The supply lead and the power switch of a water-squirting clock both enter through this end wall, which also closes a 127 mm wide box over a floor with its top at 5 mm and a lid with its top at 106 mm. Taking y from the wall's centre line and z from its bottom edge, a round cup, up to 102 mm in diameter below z = 89 and 109 mm above, stands inside with its axis 63 mm from the wall's inner face at y = −3.7, and the side walls' inner faces are at y = ±58.5. The switch, a snap-in type for panels up to 3 mm thick, has a 26 × 22 mm body reaching 24 mm behind the wall's outer face with its tabs, and takes a 5 N push; the lead's M12 gland has a 15 mm thread and a locknut 18 mm across flats. One is made yearly for indoor use.

Depth behind the wall decides where things go. On the centre line the cup comes within 12 mm of the inner face. With 5 mm of wood, the switch needs 19 mm there, so it must sit in the corner beside the cup.

- **Sheet:** 5 mm plywood, laser-cut and varnished, 127 × 108 mm. It covers the ends of floor and lid and stands 2 mm above the lid.
- **Switch:** opening 26.4 × 22.4 mm at y = 37, z = 75. There the cup's wall curves away and the tabs clear it by at least 6 mm. The switch's wings can't latch behind 5 mm of wood, so hot melt under its bezel holds it; the bezel itself takes the push.
- **Gland:** a 12.4 mm hole at y = 40, z = 18, so the lead enters low. The locknut's corners reach 10.4 mm from its centre, which leaves 2.6 mm to the floor and 8 mm to the side wall.

The 15 mm thread passes the sheet and leaves 10 mm inside, enough for the nut.

CAD program (build123d, mm):

```python
"""Rear wall, lying flat on its outer face: the wall's y runs along X here, and its height z along Y."""

from build123d import *

PLY = 5
BOX_W = 127
END_H = 108
CUT_PLAY = 0.4  # of a cut-out round the part in it
ROCKER_Y, ROCKER_Z = 37, 75
ROCKER_L = 26
ROCKER_W = 22
GLAND_Y, GLAND_Z = 40, 18
GLAND_D = 12

with BuildPart() as wall:
    with BuildSketch():
        Rectangle(BOX_W, END_H, align=(Align.CENTER, Align.MIN))
        with Locations((ROCKER_Y, ROCKER_Z)):
            Rectangle(ROCKER_L + CUT_PLAY, ROCKER_W + CUT_PLAY, mode=Mode.SUBTRACT)
        with Locations((GLAND_Y, GLAND_Z)):  # hole for an M12 cable gland
            Circle((GLAND_D + CUT_PLAY) / 2, mode=Mode.SUBTRACT)
    extrude(amount=PLY)

result = wall.part
```
